Design the rotating shell of a drone motor, which joins magnets, shaft and propeller. It runs at up to 27,750 rpm and passes 0.38 N m. We make 12,000 a year.

All heights are above the motor's mounting face.
- Shaft: 5.03 mm at the press seat, with a collar below that ends at 17.3 mm.
- Propeller: a 13.4 mm hub, seated at 21.7 mm and clamped by a nut on the shaft.
- Steel flux ring: 33.54 mm outside, from 5.5 to 14.7 mm, glued in.
- Fourteen magnets inside that ring, 14.25 to 15.45 mm from the axis, each spanning 19°. They reach from 6.0 to 15.4 mm and must be evenly spaced.
- The fixed winding, within 14 mm of the axis, rises to 16.7 mm.

The winding is cooled only by air through the motor. The shell should be light and must run true.

At 27,750 rpm everything must be concentric, so the bell is one piece of 7075, turned, then milled and anodised.

The 33.58 mm bore leaves 0.02 mm of glue around the flux ring. Above the ring, fourteen milled pockets, 5.2 mm wide and 0.7 mm deep, take the magnets' upper ends. They set the spacing and the height without a jig, and the teeth between them seat the ring.

The ceiling is at 17.3 mm, level with the shaft's collar and 0.6 mm above the winding. That leaves a press seat 3.8 mm long between the chamfers. The propeller sits on a flat 13 mm across.

Ten windows in two alternating shapes open the crown for cooling air and save weight. The spokes between them are narrow, but each passes only about 3 N of the motor's torque. The outside curves to 35.33 mm, which leaves a skin of 0.6 to 0.9 mm over the ring, backed by the steel.

The part in CadQuery (millimetres):

```python
"""Bell."""

import math
import cadquery as cq

MOTOR_D = 35.33
MOTOR_H = 21.7
SHAFT_D = 5
STATOR_D = 28
STATOR_H = 9
STATOR_Z = 6.2
POLES = 14
GLUE = 0.02
AIR_GAP = 0.25
MAGNET_T = 1.2
MAGNET_H = 9.4
RING_T = 1.3
MAGNET_R = STATOR_D / 2 + AIR_GAP
RING_R = MAGNET_R + MAGNET_T + GLUE
BELL_BORE = RING_R + RING_T + GLUE
BELL_Z, BELL_CEILING = 5.5, 17.3
MAGNET_TOP = STATOR_Z + (STATOR_H + MAGNET_H) / 2
COMB_R, COMB_H, POCKET_W, POCKET_END, POCKET_CORNER = 14.4, 0.7, 5.2, 16.55, 1.3  # teeth in the bell that space the magnets and seat the flux ring
RING_TOP = MAGNET_TOP - COMB_H
BELL_LIP, BELL_WAIST, BELL_SHOULDER, BELL_TURN, BELL_RIM = (17.4, BELL_Z), (MOTOR_D / 2, 10.5), (17.25, 16.3), (16.6, 18.1), (15.3, 19.4)
BELL_HUB, BELL_SEAT, BELL_COVE = (7.2, 21), 6.5, 0.6
CROWN_SLOPE = (BELL_RIM[1] - BELL_HUB[1]) / (BELL_RIM[0] - BELL_HUB[0])
BELL_WINDOWS = [[(6.8, 0), (12, -4.2), (15.3, -2.3), (15.3, 2.3), (12, 4.2)], [(7.6, 0), (15.2, -4.9), (15.2, 4.9)]]
WINDOW_COUNT, WINDOW_CORNER, WINDOW_FLOOR, WINDOW_BEVEL = 5, 1.1, 16.4, 0.4
CHAMFER = 0.3


def outline(points, radius):
    """A polygon with rounded corners."""
    return cq.Sketch().polygon([*points, points[0]]).vertices().fillet(radius).reset()


def inset(points, by):
    """The closed counterclockwise outline moved inward."""
    ways = [(cq.Vector(*b) - cq.Vector(*a)).normalized() for a, b in zip(points, [*points[1:], points[0]])]
    moved = []
    for k, here in enumerate(points):
        a, b = ways[k - 1], ways[k]
        shift = (b - a) * (by / a.cross(b).z)
        moved.append((here[0] + shift.x, here[1] + shift.y))
    return moved


def magnet_pocket():
    points = [(COMB_R - 3, -POCKET_W / 2), (POCKET_END, -POCKET_W / 2), (POCKET_END, POCKET_W / 2), (COMB_R - 3, POCKET_W / 2)]
    return cq.Workplane("XY", origin=(0, 0, RING_TOP)).placeSketch(outline(points, POCKET_CORNER)).extrude(COMB_H)


def window_bevel():
    """What the bevel round a five-sided window takes away; it follows the crown's slope."""
    edge = cq.Plane(
        origin=(0, 0, BELL_HUB[1] - CROWN_SLOPE * BELL_HUB[0] - WINDOW_BEVEL),
        xDir=(1, 0, CROWN_SLOPE),
        normal=(-CROWN_SLOPE, 0, 1),
    )
    window = [(x * math.hypot(1, CROWN_SLOPE), y) for x, y in BELL_WINDOWS[0]]
    return (
        cq.Workplane(edge)
        .workplane(offset=-0.1)
        .placeSketch(outline(inset(window, 0.1), WINDOW_CORNER - 0.1))
        .extrude(4 * WINDOW_BEVEL, taper=-45)
    )


r = SHAFT_D / 2
bell = (
    cq.Workplane("XZ")
    .moveTo(*BELL_LIP)
    .threePointArc(BELL_WAIST, BELL_SHOULDER)
    .threePointArc(BELL_TURN, BELL_RIM)
    .lineTo(*BELL_HUB)
    .lineTo(BELL_SEAT, MOTOR_H)
    .lineTo(r, MOTOR_H)
    .lineTo(r, BELL_CEILING + CHAMFER)
    .lineTo(r + CHAMFER, BELL_CEILING)
    .lineTo(COMB_R - BELL_COVE, BELL_CEILING)
    .lineTo(COMB_R, BELL_CEILING - BELL_COVE)
    .lineTo(COMB_R, RING_TOP)
    .lineTo(BELL_BORE, RING_TOP)
    .lineTo(BELL_BORE, BELL_Z)
    .close()
    .revolve(360, (0, 0, 0), (0, 1, 0))
)

pocket = magnet_pocket()
for k in range(POLES):
    bell = bell.cut(pocket.rotate((0, 0, 0), (0, 0, 1), 360 * k / POLES))

windows = [
    cq.Workplane("XY", origin=(0, 0, WINDOW_FLOOR)).placeSketch(outline(points, WINDOW_CORNER)).extrude(MOTOR_H)
    for points in BELL_WINDOWS
]
for k in range(2 * WINDOW_COUNT):
    bell = bell.cut(windows[k % 2].rotate((0, 0, 0), (0, 0, 1), 180 * k / WINDOW_COUNT))

bevel = window_bevel()
for k in range(WINDOW_COUNT):
    bell = bell.cut(bevel.rotate((0, 0, 0), (0, 0, 1), 360 * k / WINDOW_COUNT))

result = bell
```
